Guests and staff hold a delivery robot by a tubular handrail that runs outside its top deck. Two cross-members under the deck carry the rail.

Datum: the underside of the deck's 2.28 mm sheet, on the robot's centreline.

- The deck sheet offers an M5 nut 110 mm to each side of the centreline. Its edge is about 127 mm out.
- The rail is a 19 mm aluminium tube. Its lowest line lies level with the datum, and its axis is 169.9 mm out on each side. It has an M4 thread there, open downward.
- Load: someone leaning on a corner of the rail puts 140 N down on one end of a cross-member.
- Below is the top shelf's loading space, so keep the part shallow.
- It can be seen from below, and gets wet. 240 a year.

Deck underside and rail touch the same level plane, so a straight flat bar reaches both without a bend. It is laser-cut from 7.94 mm aluminium 5052-H32, drilled and powder coated.

The load hangs 59.9 mm outside the M5 screw, and the weakest section is at that screw's hole: 22 − 5.5 = 16.5 mm wide. Its modulus is 16.5 × 7.94² / 6 = 173 mm³, so 140 N gives 48 MPa, about a quarter of the yield stress. The end sinks by less than 1 mm.

The bar is 22 mm wide and about 358 mm long, with fully rounded ends where it shows beside the deck. Clearance holes of 5.5 mm and 4.5 mm take M5 screws up into the deck and M4 screws up into the rail, so no screw shows from above. The part is symmetrical and fits front and rear.

The part in FreeCAD (millimetres):

```python
"""Rail bearer. z = 0 is the bar's underside; its top, at z = BAR, lies on the datum, the underside of the deck's sheet."""

import math
import FreeCAD as App
import Part
from FreeCAD import Vector

BAR = 7.94
CLEAR = {2: 2.4, 2.2: 2.5, 2.5: 2.9, 2.9: 3.3, 3: 3.4, 4: 4.5, 4.2: 4.6, 5: 5.5, 6: 6.6}
RAIL_X = 177
RAIL_BOW_R = 1300
RAIL_SCREW = 6  # degrees along the bow
BEARER_W, BEARER_SCREW = 22, 110

SIDES = (1, -1)


def along_z(d, points, z0, z1):
    return [Part.makeCylinder(d / 2, z1 - z0, Vector(x, y, z0)) for x, y in points]


def slot(w, h):
    r = h / 2
    c = w / 2 - r
    return Part.Wire([
        Part.LineSegment(Vector(-c, -r, 0), Vector(c, -r, 0)).toShape(),
        Part.Arc(Vector(c, -r, 0), Vector(c + r, 0, 0), Vector(c, r, 0)).toShape(),
        Part.LineSegment(Vector(c, r, 0), Vector(-c, r, 0)).toShape(),
        Part.Arc(Vector(-c, r, 0), Vector(-c - r, 0, 0), Vector(-c, -r, 0)).toShape(),
    ])


x = RAIL_X - RAIL_BOW_R * (1 - math.cos(math.radians(RAIL_SCREW)))
part = Part.Face(slot(2 * x + 18, BEARER_W)).extrude(Vector(0, 0, BAR))
part = part.cut(along_z(CLEAR[4], [(s * x, 0) for s in SIDES], 0, BAR))
part = part.cut(along_z(CLEAR[5], [(s * BEARER_SCREW, 0) for s in SIDES], 0, BAR))

result = part
Part.show(result)
```
